A servo motor's 1 mm steel shaft, knurled to 1.04 mm over its last 1.4 mm, needs a pinion that stays on without glue. Z 0 is where the knurl begins, 0.1 mm above the motor's nose. The pinion drives a plastic wheel 6.45 mm away: 34 teeth, module 0.3, 20 degrees, shift -0.4, Z 0.17 to 1.02, turning 3.78 times slower. The seats of motor and wheel come from opposite halves of a mould, so their distance varies more than usual, and the mesh should have 0.06 mm of backlash, of which the wheel's teeth give 0.015. Round the pinion is a fixed 3.75 mm bore, open toward the wheel and closed at Z 1.7. It runs at up to 11,000 rpm and carries 5 mN m when the motor stalls. Plan for 100,000 a year.

A plastic pinion would creep on the knurl and let go in time, so this one is brass. The bar is faced, turned, drilled, reamed and parted off in one chucking, then hobbed on its bore, which keeps the teeth true to the shaft.

The ratio asks for nine teeth. So few would be undercut, hence a shift of +0.4, which balances the wheel's -0.4 and keeps the centre distance at 0.3 x 43 / 2 = 6.45 mm. The tips measure 3.45 mm and clear the surrounding bore by 0.15 mm.

The bore is 1 mm, held to +0.025, so that the 1.04 mm knurl always bites. About 0.6 mm of brass remains between bore and tooth roots to bear the press fit. A 0.1 mm chamfer at the lower end starts it on the shaft.

The teeth are thinned by 0.045 mm, which makes up the backlash asked for. The pinion is 1.4 mm long, so it overlaps the wheel at both faces.

The part in build123d (millimetres):

```python
"""Motor pinion. Brass pinion, pressed on the knurl of the motor's shaft"""

import math
from collections import namedtuple
from build123d import *

Gear = namedtuple("Gear", "module teeth shift tip_d")
MOTOR_PINION = Gear(0.3, 9, 0.4, 3.45)
PRESSURE_ANGLE, BACKLASH = 20, 0.03
PINION_THINNING = 0.045  # the brass teeth give the first mesh more backlash, since its two seats come from opposite halves of the mould
PINION_H = 1.4
PINION_LEAD_IN = 0.1
MOTOR_SHAFT_D = 1
BASE = (Align.CENTER, Align.CENTER, Align.MIN)


def level(z):
    return Plane.XY.offset(z)


def polar(r, angle):
    return r * math.cos(angle), r * math.sin(angle)


def teeth(gear, z, gap_first=False, thinning=BACKLASH / 2):
    """Involute spur teeth with round roots at height z; a tooth points along X, or a gap."""
    m, n, pressure = gear.module, gear.teeth, math.radians(PRESSURE_ANGLE)
    base, tip, root = m * n / 2 * math.cos(pressure), gear.tip_d / 2, m * (n / 2 - 1.25 + gear.shift)
    foot = root + 0.25 * m
    start = max(base, foot)

    def half(r):
        roll = math.acos(min(base / r, 1))
        thickness = math.pi / 2 + 2 * gear.shift * math.tan(pressure) - thinning / m
        return thickness / n + math.tan(pressure) - pressure - math.tan(roll) + roll

    pitch, flank = 2 * math.pi / n, (start, (start + tip) / 2, tip)
    with BuildSketch(level(z)) as outline:
        with BuildLine():
            for k in range(n):
                middle = (k + gap_first / 2) * pitch
                for side in (-1, 1):
                    ThreePointArc(*[polar(r, middle + side * half(r)) for r in flank])
                    if start > foot:
                        Line(*[polar(r, middle + side * half(start)) for r in (foot, start)])
                Line(*[polar(tip, middle + side * half(tip)) for side in (-1, 1)])
                ThreePointArc(polar(foot, middle + half(start)), polar(root, middle + pitch / 2), polar(foot, middle + pitch - half(start)))
        make_face()
    return outline.sketch


with BuildPart() as pinion:
    extrude(teeth(MOTOR_PINION, 0, thinning=PINION_THINNING), PINION_H)
    Cylinder(MOTOR_SHAFT_D / 2, PINION_H, align=BASE, mode=Mode.SUBTRACT)
    chamfer(pinion.edges().group_by(Axis.Z)[0].sort_by(SortBy.LENGTH)[-1], PINION_LEAD_IN)

result = pinion.part
```
